- Job: carry a motor-driven press as one unit that is lowered between two chassis walls.
- Datum: midway between the guide posts, at their upper ends; y runs back, z up.
- Posts: 6 across, hanging at x = ±28, y = 0, each with an M3 thread in its end.
- Chassis walls: 1.5 sheet, 132 apart inside, with free upper edges at z = -40; M3 screws at y = -7 and 41, z = -46.
- Cam plates slide on M3 shoulder screws at y = 0 and 24, z = -8.5, their outer faces 128.8 apart.
- Motor: 42 square, face at y = 51, axis at z = -24; pilot 22 across, holes 31 square.
- Two slotted sensors hang from z = 0 at x = -36, y = 18 and 39.5: peg 2 across, M3 screw 9 further left.
- Cables are tied at x = ±56, y = 44.
- Loads: 55 N upward through the shoulder screws, 98 N in a fault; motor thrust 28 N plus friction.
- A drawer passes below z = -59. Dry; 1,500 a year.

Everything in the press has to line up before it goes into the chassis, so one folded sheet carries it all: a top, two sides and a rear apron. I laser-cut it from 1.5 mm galvanised steel, with three bends at one inside radius of 1.5.

The sides are 132 apart outside and fit between the walls with no play. If folding errors make them overlap by 0.6 in all, each wall springs out by 0.3, which takes about 5 N. The deck's sides drop to z = -53, so the shoulder screws and the wall screws share one sheet. The press force therefore runs straight down the sides and does not bend the top. What does bend it is the cams' forward push on the posts, 28 N about 27 below the top: some 60 N/mm² in the sheet round each post, and 110 in a fault, which the steel bears. The shoulder screws' holes are 3.1, closer than the wall screws' 3.4, because they place the cams.

The apron is 90 wide, with a 22.4 hole for the motor's pilot. Slots at the ends of its bend keep the sheet from tearing. In the top, 3.4 holes let the posts shift until the bar runs freely, and 4.2 holes take clinch nuts for the sensors. Pairs of slots hold the cable ties.

CAD program (FreeCAD, mm):

```python
"""Lid deck. The brief's datum lies at (0, -5, 167) here; the axes run the same way."""

import math

import FreeCAD as App
import Part
from FreeCAD import Vector

SIDES = (-1, 1)
M3_CLEAR = 3.4
CLINCH_D = 4.2
BLOCK_Y = -5
PLATE_W = 116
GUIDE_H = 8
SHEET = 1.5
BEND_R = 1.5
INSIDE_X = PLATE_W / 2 + GUIDE_H
FORK_SCREW = 9
DECK_TIES = [(s * 56, 39) for s in SIDES]
PLATEN = (86, 38, 5)
PLATEN_Z = 119
STUD_L = 30
POST_X = 28
BAR = (120, 15, 10)
BAR_Z = PLATEN_Z + PLATEN[2] + STUD_L - BAR[2] / 2
CAM_TRAVEL = 20
GUIDE_Z, GUIDE_YS = BAR_Z + 9.5, (BLOCK_Y, BLOCK_Y + 24)
DECK_Z, DECK_FRONT, DECK_BACK, DECK_LOW, APRON_W = BAR_Z + 18, -18, 46, 114, 90
DECK_SCREWS = [(y, 121) for y in (-12, 36)]
STEPPER_Z = BAR_Z - 6
STEPPER_HOLES = 31
YOKE_Y = 34.5
FINGER_X = -36
LID_FORKS = [YOKE_Y, YOKE_Y - CAM_TRAVEL - 1.5]  # the second stops the press when it meets nothing


def bend(length):
    """A right-angle bend along y, about the origin, from -z round to +x."""
    y = -length / 2
    c = math.sqrt(0.5)
    r, R = BEND_R, BEND_R + SHEET
    profile = Part.Wire([
        Part.Arc(Vector(0, y, -r), Vector(r * c, y, -r * c), Vector(r, y, 0)).toShape(),
        Part.makeLine(Vector(r, y, 0), Vector(R, y, 0)),
        Part.Arc(Vector(R, y, 0), Vector(R * c, y, -R * c), Vector(0, y, -R)).toShape(),
        Part.makeLine(Vector(0, y, -R), Vector(0, y, -r)),
    ])
    return Part.Face(profile).extrude(Vector(0, length, 0))


BEND = BEND_R + SHEET  # from a bend's outer corner to the flat
DECK_L = DECK_BACK - BEND - DECK_FRONT


def relief(x):
    """A round-ended notch, 2 wide, into the back edge of the top."""
    y = DECK_BACK - BEND
    a, b = Vector(x - 1, y - 1, DECK_Z), Vector(x + 1, y - 1, DECK_Z)
    c, d = Vector(x + 1, y + 2, DECK_Z), Vector(x - 1, y + 2, DECK_Z)
    profile = Part.Wire([
        Part.Arc(a, Vector(x, y - 2, DECK_Z), b).toShape(),
        Part.makeLine(b, c),
        Part.makeLine(c, d),
        Part.makeLine(d, a),
    ])
    return Part.Face(profile).extrude(Vector(0, 0, SHEET))


def deck_top():
    width = 2 * (INSIDE_X - BEND)
    top = Part.makeBox(width, DECK_L, SHEET, Vector(-width / 2, DECK_FRONT, DECK_Z))
    cuts = [relief(s * (APRON_W + 2) / 2) for s in SIDES]  # bend reliefs
    for x, y in DECK_TIES:
        for s in SIDES:
            cuts.append(Part.makeBox(2, 4, SHEET, Vector(x + s * 2.5 - 1, y - 2, DECK_Z)))
    for places, d in (([(s * POST_X, BLOCK_Y) for s in SIDES], M3_CLEAR), ([(FINGER_X, y) for y in LID_FORKS], 2.2),
                      ([(FINGER_X - FORK_SCREW, y) for y in LID_FORKS], CLINCH_D)):
        for x, y in places:
            cuts.append(Part.makeCylinder(d / 2, SHEET, Vector(x, y, DECK_Z)))
    return top.cut(cuts)


def deck_side(x):
    side = Part.makeBox(SHEET, DECK_L, DECK_Z - BEND_R - DECK_LOW, Vector(x, DECK_FRONT, DECK_LOW))
    cuts = []
    for places, d in ((DECK_SCREWS, M3_CLEAR), ([(y, GUIDE_Z) for y in GUIDE_YS], 3.1)):
        for y, z in places:
            cuts.append(Part.makeCylinder(d / 2, SHEET, Vector(x, y, z), Vector(1, 0, 0)))
    return side.cut(cuts)


def deck_apron():  # NEMA 17 seat
    y = DECK_BACK - SHEET
    apron = Part.makeBox(APRON_W, SHEET, DECK_Z - BEND_R - DECK_LOW, Vector(-APRON_W / 2, y, DECK_LOW))
    cuts = [Part.makeCylinder(11.2, SHEET, Vector(0, y, STEPPER_Z), Vector(0, 1, 0))]
    for i in SIDES:
        for j in SIDES:
            place = Vector(i * STEPPER_HOLES / 2, y, STEPPER_Z + j * STEPPER_HOLES / 2)
            cuts.append(Part.makeCylinder(M3_CLEAR / 2, SHEET, place, Vector(0, 1, 0)))
    return apron.cut(cuts)


def place_bend(length, position, angle):
    """A bend turned over, to join the top to a sheet that hangs from it."""
    turn = App.Rotation(Vector(1, 0, 0), 180) * App.Rotation(Vector(0, 0, 1), angle)
    return bend(length).transformed(App.Placement(position, turn).toMatrix())


parts = [deck_apron(), deck_side(-INSIDE_X), deck_side(INSIDE_X - SHEET)]
for s in SIDES:
    parts.append(place_bend(DECK_L, Vector(s * (INSIDE_X - BEND), DECK_FRONT + DECK_L / 2, DECK_Z - BEND_R), 90 - 90 * s))
parts.append(place_bend(APRON_W, Vector(0, DECK_BACK - BEND, DECK_Z - BEND_R), -90))
deck = deck_top().multiFuse(parts).removeSplitter()

result = deck
Part.show(result)
```
